- Moving jaw of a quick-release clamp for camera rails. Travel: 4 mm outward.
- Datum: clamp body's end face (y = 0, outward positive) and underside (z = 0); x along the rail from the centre. Positions are for a gripped rail.
- Rail: rests on the body's floor at z = 11.5 mm. Its edge is at y = 4 mm; a 45 degree flank runs inward from z = 12.2 to 15.2 mm. Its flat underside reaches in to y = -5.5 mm.
- The body has a bed under the rail: 28.6 mm wide, 7.5 mm deep from the face, 2.7 mm below the floor.
- Guide stud: 6.9 mm, at x = 0, z = 5 mm. A washer on it pushes at y = 9 mm with 620 N.
- Two springs, 4.8 mm across, at x = ±12, z = 5 mm, reach out to y = 5 mm.
- The body is 39.5 mm long. Outdoor use.
- 5,000 a year.

The push comes at z = 5 mm but the rail resists about 8 mm higher, so the jaw wants to tip. A tongue reaches into the bed, where the rail's underside holds it down. It is 28 mm wide, 6.5 mm long and 2.6 mm thick. The tip lies 8.6 mm inward of the lip's contact, so it takes 620 N × 8.1 / 8.6 = about 580 N. The jaw's ledge meets it 0.15 mm below its top, so its root is only 2.45 mm thick. That gives about 135 MPa there, about half the yield of 6061-T6.

The jaw body is 8 mm thick, which leaves 1 mm to the clamp body so that it always closes on the rail. Its 45 degree lip matches the flank. The ledge beneath lies 0.2 mm under the floor, so the rail seats on the body alone.

A 7 mm hole slides on the stud, and two pockets 5.3 mm wide and 4 mm deep hold the springs.

The section is constant, so I saw 39.5 mm lengths from extrusion. The tongue has only 0.05 mm of play above and below, and extrusion holds about ±0.15 mm, so the profile carries 0.3 mm to spare on its upper and lower faces. I mill these and its ends to size in the same clamping as I drill the holes, then anodise. Outer edges are rounded 0.6 mm for the hand.

The part in CadQuery (millimetres):

```python
"""Clamp jaw. Here y = 0 is the rail's centreline: the clamp body's end face is at y = -15, and outward is -y."""

import cadquery as cq

PLAY = 0.1
CLAMP_L = 39.5
CLAMP_Y = 24
CLAMP_T = 11.5
CLAMP_ROUND = 0.6
LIP_H, JAW_CHAMFER, STUD_Z = 3, 0.5, 5
LIP_LAND = 0.5
LIP_ROOM = 0.4
JAW_T = 8
JAW_DROP = 0.2
SPRING_X = 12
SPRING_HOLE = 5.3
JAW_POCKET = 4
TONGUE_W = 28
TONGUE_L = 6.5
TONGUE_T = 2.6
BED_H = TONGUE_T + PLAY
STUD_BORE = 7
RAIL_W = 38
DOVETAIL_LAND = 0.7


def lip():
    """The outline of a jaw from the clamp's floor over its 45 degree lip to its foot."""
    flank = RAIL_W / 2 + DOVETAIL_LAND
    root, tip, top = RAIL_W / 2 + LIP_ROOM, flank - LIP_H + LIP_LAND, CLAMP_T + LIP_H
    return [(root, CLAMP_T + flank - root), (tip, top - LIP_LAND), (tip, top), (CLAMP_Y, top), (CLAMP_Y, 0)]


def plan(length, y, corner):
    """Seen from above: a piece of this length, whose two corners at -y are cut off."""
    return (
        cq.Workplane("XY")
        .rect(length, 2 * y)
        .extrude(CLAMP_T + LIP_H)
        .edges("|Z and <Y")
        .chamfer(corner)
    )


outline, inside, ledge = [(-y, z) for y, z in lip()], JAW_T - CLAMP_Y, CLAMP_T - JAW_DROP

jaw = (
    cq.Workplane("YZ")
    .polyline([*outline, (inside, 0), (inside, ledge), (outline[0][0], ledge)])
    .close()
    .extrude(CLAMP_L / 2, both=True)
    .faces("<Y")
    .edges("|X")
    .fillet(CLAMP_ROUND)
    .intersect(plan(CLAMP_L, CLAMP_Y, JAW_CHAMFER))
)

tongue = cq.Workplane("XY", origin=(0, inside, CLAMP_T - BED_H / 2)).box(
    TONGUE_W, TONGUE_L, TONGUE_T, centered=(True, False, True)
)

# The z axis of this plane points to -y.
toward_knob = cq.Workplane("XZ", origin=(0, inside, STUD_Z))
stud_bore = toward_knob.circle(STUD_BORE / 2).extrude(JAW_T)
spring_pockets = (
    toward_knob.pushPoints([(-SPRING_X, 0), (SPRING_X, 0)])
    .circle(SPRING_HOLE / 2)
    .extrude(JAW_POCKET)
)

result = jaw.union(tongue).cut(stud_bore).cut(spring_pockets)
```
